Wire wound round a steel motor core must not touch the core's sharp end edges. One of these goes on each end; the same piece should serve both. Heights are from the core's end face.

- Core: 74 mm across, 18 teeth 4.8 mm wide with tips from radius 35.3, first tooth at 0°. Two large windows, radii 13 to 18.5, lie between 9 mm spokes at 60°, 180° and 300°.
- Rivet heads: 5.25 mm across at radius 15.75 on those spokes.
- Slots: from radius 21.5, with mouths 4.3 mm wide. Each is lined with 0.25 mm paper, which stands 1 mm out of the core at both ends.
- Coils: radii 21.9 to 33.9, standing up to 2.8 mm above their support at the outside and 1.1 mm at the inside.
- Leads cross inward within 45° of 0°.
- Sensor board: underside at 4.5 mm, with 1.7 mm holes at radius 35.4, at 240° and 340°.
- The rotor passes over at radius 37.5.
- About 110 °C, with winding tension.
- 60,000 a year.

Winding tension and 110 °C call for a stiff plastic, so the cap is moulded in PA6 with 30% glass. A 1 mm plate follows the teeth and leaves the slots open. It is flush with the teeth, so inside the slots the paper, which ends level with the plate's top, keeps the wire off the core's edges. Its 36.8 mm radius stays inside the core and clear of the rotor.

The plate's upper edges along the teeth are rounded to 0.5 mm, because square ones can cut the wire's enamel as it is drawn tight over them. The rounding runs past both ends of the coil, but stops short of the collar and the lips. Below it, 0.5 mm of upright side still backs the paper.

On each tooth a lip 3.5 mm high stops the coil from sliding outward; the coil is 2.8 mm high there. Inside, a 2 mm collar holds back the lower end of the coils. It is left out for 45° either side of 0°, so the leads can pass.

Two drafted lugs, 2 mm deep, drop into the large windows with 0.1 mm play. They centre the cap and set its angle before winding, and the plate stays clear of the rivet heads. The windows are symmetrical about 0°, so the cap also fits the other end turned over.

Two posts as high as the lips carry the board at 4.5 mm. Their 1.5 mm pegs enter its holes.

The model, in FreeCAD:

```python
"""End cap."""

import FreeCAD as App
import Part
from FreeCAD import Vector
from math import asin, cos, degrees, radians, sin, sqrt, tan

DRAFT = 3                               # of the lugs, in degrees
RING_ID = 79
MAGNET_T = 2
AIR_GAP = 0.5
TEETH = 18
SHEET_T = 0.5
TOOTH_W, SLOT_FLOOR, SLOT_TOP, SLOT_CORNER = 4.8, 21.5, 35.3, 0.5
SLOT_MOUTH = 4.3                                    # all alike, and wide enough for a Hall sensor
WINDOW_OUT, WINDOW_CORNER = 18.5, 1
RIVET_ANGLES, RIVET_SPOKE = [60, 180, 300], 9       # three riveted spokes; a fourth, narrow one carries the cable
RIVET_HEAD_D = 5.25
CORE_R = RING_ID / 2 - MAGNET_T - AIR_GAP
TOOTH_PITCH = 360 / TEETH
CAP_T, CAP_BORE_R, CAP_R = 1, 19.7, 36.8
LUG_R, LUG_H, LUG_PLAY = 17, 2, 0.1                 # two lugs centre and clock a cap in the core's large windows
COLLAR_R, COLLAR_T, COLLAR_H, COLLAR_GAP = 21.2, 1.1, 2, 45     # the gap lets the wires pass
LIP_X, LIP_T, LIP_W, LIP_H = 35.5, 1.1, 7.2, 3.5
EDGE_R, EDGE_FROM, EDGE_TO = 0.5, 21.85, 34.8       # rounding under the coils, between the slots' corners
POST_D, POST_R, POST_ANGLE, PEG_D, PEG_H = 2.6, 35.4, 50, 1.5, 1.8
PHASE_STARTS = [3, 6, 9]
PHASE_SLOTS = [(first + half - 0.5) * TOOTH_PITCH for half in (0, TEETH // 2) for first in PHASE_STARTS]    # where two phases meet
HALL_ANGLES = PHASE_SLOTS[3:]
BOARD_ANGLE = HALL_ANGLES[1]
ORIGIN, UP = Vector(0, 0, 0), Vector(0, 0, 1)


def polar(r, angle):
    return Vector(r * cos(radians(angle)), r * sin(radians(angle)), 0)


def slope(angle):
    return tan(radians(angle))


def line(a, b):
    return Part.LineSegment(a, b).toShape()


def arc(a, b, c):
    return Part.Arc(a, b, c).toShape()


def around(shape, start=0):
    """Copies of the shape, one for each tooth."""
    return [shape.rotated(ORIGIN, UP, start + i * TOOTH_PITCH) for i in range(TEETH)]


def rounded_polygon(points, radii):
    """A face with these corners, each rounded by its radius, or sharp where that is 0."""
    bends = []
    for i, (p, r) in enumerate(zip(points, radii)):
        if not r:
            bends.append([p])
            continue
        u = (points[i - 1] - p).normalize()
        v = (points[(i + 1) % len(points)] - p).normalize()
        half = u.getAngle(v) / 2
        middle = (u + v).normalize() * (r / sin(half) - r)
        bends.append([p + u * (r / tan(half)), p + middle, p + v * (r / tan(half))])
    edges = []
    for i, bend in enumerate(bends):
        edges.append(line(bends[i - 1][-1], bend[0]))
        if len(bend) == 3:
            edges.append(arc(*bend))
    return Part.Face(Part.Wire(edges))


def sector(r0, r1, a0, a1):
    """A piece of a ring, from radius r0 to r1 and from angle a0 to a1."""
    middle = (a0 + a1) / 2
    return Part.Face(Part.Wire([
        arc(polar(r0, a0), polar(r0, middle), polar(r0, a1)),
        line(polar(r0, a1), polar(r1, a1)),
        arc(polar(r1, a1), polar(r1, middle), polar(r1, a0)),
        line(polar(r1, a0), polar(r0, a0)),
    ]))


def slot_half_width(x):
    """Half the width of a slot, at x along its own middle."""
    return x * slope(TOOTH_PITCH / 2) - TOOTH_W / 2 / cos(radians(TOOTH_PITCH / 2))


def slot_side():
    """One side of a slot about +x: the corner of its floor, the corner under the tooth's tip, and the edge of its mouth."""
    return [(SLOT_FLOOR, -slot_half_width(SLOT_FLOOR)), (SLOT_TOP, -slot_half_width(SLOT_TOP)), (SLOT_TOP, -SLOT_MOUTH / 2)]


def both_sides(side):
    return side + [(x, -y) for x, y in reversed(side)]


def slot_outline(reach):
    """A slot about +x, with its mouth carried out to reach."""
    return both_sides([*slot_side(), (reach, -SLOT_MOUTH / 2)])


def slots():
    outline = [Vector(x, y, 0) for x, y in slot_outline(CORE_R + 1)]
    radii = [SLOT_CORNER, SLOT_CORNER, SHEET_T / 2, 0]
    slot = rounded_polygon(outline, radii + radii[::-1])
    return around(slot.extrude(Vector(0, 0, CAP_T)), TOOTH_PITCH / 2)


def lug_outline(inset=0):
    """A lug about +x, between two riveted spokes, made smaller by inset."""
    play = LUG_PLAY + inset
    inner, outer, corner = LUG_R + inset, WINDOW_OUT - play, WINDOW_CORNER - play
    edge = RIVET_SPOKE / 2 + play
    turn = degrees(asin((edge + corner) / (outer - corner)))
    centre = polar(outer - corner, turn)
    # One end of the lug, beside a spoke along +x
    end = [
        Vector(sqrt(inner ** 2 - edge ** 2), edge, 0),
        Vector(centre.x, edge, 0),
        centre + polar(corner, (turn - 90) / 2),
        polar(outer, turn),
    ]
    spoke = App.Rotation(UP, (RIVET_ANGLES[0] - RIVET_ANGLES[1]) / 2)
    a, b, c, d = [spoke.multVec(p) for p in end]
    a2, b2, c2, d2 = [Vector(p.x, -p.y, 0) for p in (a, b, c, d)]
    return Part.Wire([
        line(a, b),
        arc(b, c, d),
        arc(d, Vector(outer, 0, 0), d2),
        arc(d2, c2, b2),
        line(b2, a2),
        arc(a2, Vector(inner, 0, 0), a),
    ])


POST_PLACES = [polar(POST_R, side * POST_ANGLE) for side in (-1, 1)]      # about the board's middle


def make_end_cap():
    """Keeps the coils off the core's ends and carries the Hall board."""
    lug = Part.makeLoft([
        lug_outline(),
        lug_outline(LUG_H * slope(DRAFT)).translated(Vector(0, 0, -LUG_H)),
    ], True, True)

    # What the rounding takes off both upper edges of the plate along one tooth, so that they don't cut the wire's enamel
    y, z = TOOTH_W / 2, CAP_T
    bend = EDGE_R * (1 - cos(radians(45)))
    start, end = Vector(EDGE_FROM, y - EDGE_R, z), Vector(EDGE_FROM, y, z - EDGE_R)
    profile = Part.Wire([
        arc(start, Vector(EDGE_FROM, y - bend, z - bend), end),
        *Part.makePolygon([
            end,
            Vector(EDGE_FROM, y + EDGE_R, z - EDGE_R),
            Vector(EDGE_FROM, y + EDGE_R, z + EDGE_R),
            Vector(EDGE_FROM, y - EDGE_R, z + EDGE_R),
            start,
        ]).Edges,
    ])
    rounding = Part.Face(profile).extrude(Vector(EDGE_TO - EDGE_FROM, 0, 0))
    roundings = around(rounding) + around(rounding.mirror(ORIGIN, Vector(0, 1, 0)))

    cap = Part.makeCylinder(CAP_R, CAP_T)
    cap = cap.cut(slots())
    cap = cap.cut(Part.makeCylinder(CAP_BORE_R, CAP_T))
    lugs = []
    for first, last in zip(RIVET_ANGLES, RIVET_ANGLES[1:]):
        clear = degrees(RIVET_HEAD_D * 0.7 / LUG_R)
        cap = cap.fuse(sector(LUG_R, COLLAR_R, first + clear, last - clear).extrude(Vector(0, 0, CAP_T)))
        lugs.append(lug.rotated(ORIGIN, UP, (first + last) / 2))
    cap = cap.removeSplitter().cut(roundings)

    inset = LIP_H * slope(1)
    lip = Part.makeWedge(
        LIP_X, CAP_T, -LIP_W / 2, -LIP_W / 2 + inset, LIP_X + inset,
        LIP_X + LIP_T, CAP_T + LIP_H, LIP_W / 2, LIP_W / 2 - inset, LIP_X + LIP_T - inset,
    ).rotated(ORIGIN, Vector(1, 0, 0), 90)

    collar = sector(COLLAR_R - COLLAR_T, COLLAR_R, COLLAR_GAP, 360 - COLLAR_GAP)
    collar = collar.translated(Vector(0, 0, CAP_T)).extrude(Vector(0, 0, COLLAR_H))

    posts, pegs = [], []
    for place in POST_PLACES:
        post = Part.makeCone(POST_D / 2, POST_D / 2 - 0.1, LIP_H, place + Vector(0, 0, CAP_T))
        peg = Part.makeCone(PEG_D / 2, PEG_D / 2 - 0.15, PEG_H, place + Vector(0, 0, CAP_T + LIP_H))
        posts.append(post.rotated(ORIGIN, UP, BOARD_ANGLE))
        pegs.append(peg.rotated(ORIGIN, UP, BOARD_ANGLE))

    cap = cap.multiFuse([*lugs, *around(lip), collar]).removeSplitter()
    return cap.multiFuse(posts).removeSplitter().multiFuse(pegs).removeSplitter()


result = make_end_cap()
Part.show(result)
```
